The upright wall between a pallet truck's body and its rising forks. Datum: centreline and floor; rear face at y 204.

- It stands on the foot plate at z 145.5, within x ±380, and closes a sheet compartment whose inner outline runs from x ±396.5 at z 200 to ±383 at 746, ±195 at 761 and ±165 at 786.
- The fork frame, 120 mm of lift, works through it: cranks and their lugs within x ±286, below z 300.
- Two links with their lugs and pins pass at x ±110, 58 wide, from z 480 up to 689.
- A central pair of lugs, 49 wide with a 58 pin, passes from z 480 up to 771, behind a 65 mm cylinder.
- Two M12 x 1 lift switches face rearward at x -170, z 450 and 570.
- The deck meets it at z 337 to 353.
- Two towers, 12.7 mm plate, are welded to its front face at x ±110, from z 715 to 786; the slots for the links must end below them.
- The forks' apron stands 25 mm behind it and covers its slots at every lift, to keep fingers from the rising lugs.
- Lifting eyes near the top corners share the truck's 375 kg.
- 300 a year; dry indoor use.

Most of this wall is opening, so it becomes a portal: two legs, 55 wide at the foot, under a deep lintel that starts at z 600. Flat 9.53 mm S235, laser-cut, is stiff enough to square up the welded body and thick enough to tap for the switches.

Three slots run up from the lintel's edge. The outer two are 64 wide and end at 710, 3 mm clear of the link pins on each side. The middle one is 72 wide and ends at 774, only 3 mm over the raised lugs, because the compartment's roof leaves just 12 mm of plate above it.

The switches need metal where the opening would be, so a tongue 48 wide hangs from the lintel to the deck's level, where it can be welded. Inner corners are rounded to R20, and the slots' ends to R5. The long cut edges get a 0.3 mm break.

The model, in build123d:

```python
"""Rear frame."""

from math import atan2, cos, degrees, pi, radians, sin, tan
from build123d import *

T3 = 3.04
T8 = 7.94
T10 = 9.53
SIDES = (1, -1)  # right, left
EDGE_BREAK = 0.3  # brushed on the cut edges of pieces too long to tumble
REAR = 204
CASTOR_H = 128
SKIRT_TOP = CASTOR_H + T8 + T10
BAY_HALF = 325
HOOD_Z = 200
HOOD_HALF = 400
HOOD_EDGE = 13
SIDE_LEAN = 1.4
SHROUD_HALF, SHROUD_RIM, SHROUD_TOP, SHROUD_CREST, SHROUD_FOOT, SHROUD_WING, SHROUD_BEND = 399.5, 749, 789, 166, 196, 764, 4
POST_X = 380
LIDAR_TOP = 1800
DECK_Z = 337
TOWER_X = 110
TOWER_ARM = 715
LIFT = 120
LINK_PIVOT = (24, 600)
CLEVIS = 30
CYLINDER_HEAD = (160, 630)
BARREL_D = 65
LIMIT_X = -170
LIMIT_LOW = 450
LIMIT_Z = (LIMIT_LOW, LIMIT_LOW + LIFT)


def tand(angle):
    return tan(radians(angle))


def polar(radius, angle, centre=(0, 0)):
    return (centre[0] + radius * cos(radians(angle)), centre[1] + radius * sin(radians(angle)))


def mirrored(half):
    """A symmetric outline from one half."""
    return [*half, *[(-p[0], *p[1:]) for p in reversed(half)]]


def outline(points, plane=Plane.XY):
    """A polygon; a third number rounds that corner."""
    with BuildSketch(plane) as sketch:
        Polygon(*[p[:2] for p in points], align=None)
        for p in points:
            if len(p) > 2:
                fillet(sketch.vertices().sort_by_distance((p[0], p[1], 0))[0], p[2])
    return sketch.sketch.face()


def inset(path, by):
    """The path moved to its right hand, with its corner radii."""
    ways = [atan2(b[1] - a[1], b[0] - a[0]) for a, b in zip(path, path[1:])]
    moved = []
    for p, before, after in zip(path, ways[:1] + ways, ways + ways[-1:]):
        turn = (after - before + pi) % (2 * pi) - pi
        corner = polar(by / cos(turn / 2), degrees(before + turn / 2) - 90, p)
        moved.append((*corner, p[2] + (by if turn > 0 else -by)) if len(p) > 2 else corner)
    return moved


def holes(plane, spots, diameter, depth=None):
    """Holes into the piece being built: right through, or so deep under the plane."""
    with Locations(plane), Locations(*spots):
        if depth:
            Cylinder(diameter / 2, depth, align=(Align.CENTER, Align.CENTER, Align.MAX), mode=Mode.SUBTRACT)
        else:
            Hole(diameter / 2, LIDAR_TOP)


def sharp_edges(body):
    faces = {}
    for face in body.faces():
        for edge in face.edges():
            faces.setdefault(edge, []).append(face)
    return [e for e, two in faces.items() if len(two) == 2 and two[0].normal_at(e @ 0.5).get_angle(two[1].normal_at(e @ 0.5)) > 30]


def side_x(z, half=HOOD_HALF):
    return half - (z - HOOD_Z) * tand(SIDE_LEAN)


SHROUD = mirrored([(-SHROUD_HALF, HOOD_Z), (-side_x(SHROUD_RIM, SHROUD_HALF), SHROUD_RIM, HOOD_EDGE),
                   (-SHROUD_FOOT, SHROUD_WING, SHROUD_BEND), (-SHROUD_CREST, SHROUD_TOP, SHROUD_BEND + T3)])
deburred = True

link_slot, lintel = CLEVIS + 34, LINK_PIVOT[1]
slots = ((0, BARREL_D + 7, CYLINDER_HEAD[1] + LIFT + 24), *[(s * TOWER_X, link_slot, TOWER_ARM - 5) for s in SIDES])
inner, outer = -TOWER_X - link_slot / 2, LIMIT_X - 20
mullion = [(inner, lintel), (inner, DECK_Z), (outer, DECK_Z), (outer, lintel, 20)]  # carries the lift switches
with BuildPart() as frame:
    with BuildSketch(Plane.XZ.offset(-REAR)):
        add(outline([*inset(SHROUD, T3), (POST_X, HOOD_Z), (POST_X, SKIRT_TOP), (BAY_HALF, SKIRT_TOP), (BAY_HALF, lintel, 20), *mullion,
                     (-BAY_HALF, lintel, 20), (-BAY_HALF, SKIRT_TOP), (-POST_X, SKIRT_TOP), (-POST_X, HOOD_Z)]))
        for x, width, top in slots:  # the fork frame's lugs rise in these
            with Locations((x, lintel)):
                RectangleRounded(width, 2 * (top - lintel), 5, mode=Mode.SUBTRACT)
    extrude(amount=T10)
    if deburred:
        chamfer(sharp_edges(frame.part), EDGE_BREAK)
    holes(Plane.XZ, [(LIMIT_X, z) for z in LIMIT_Z], 12)

result = frame.part
```
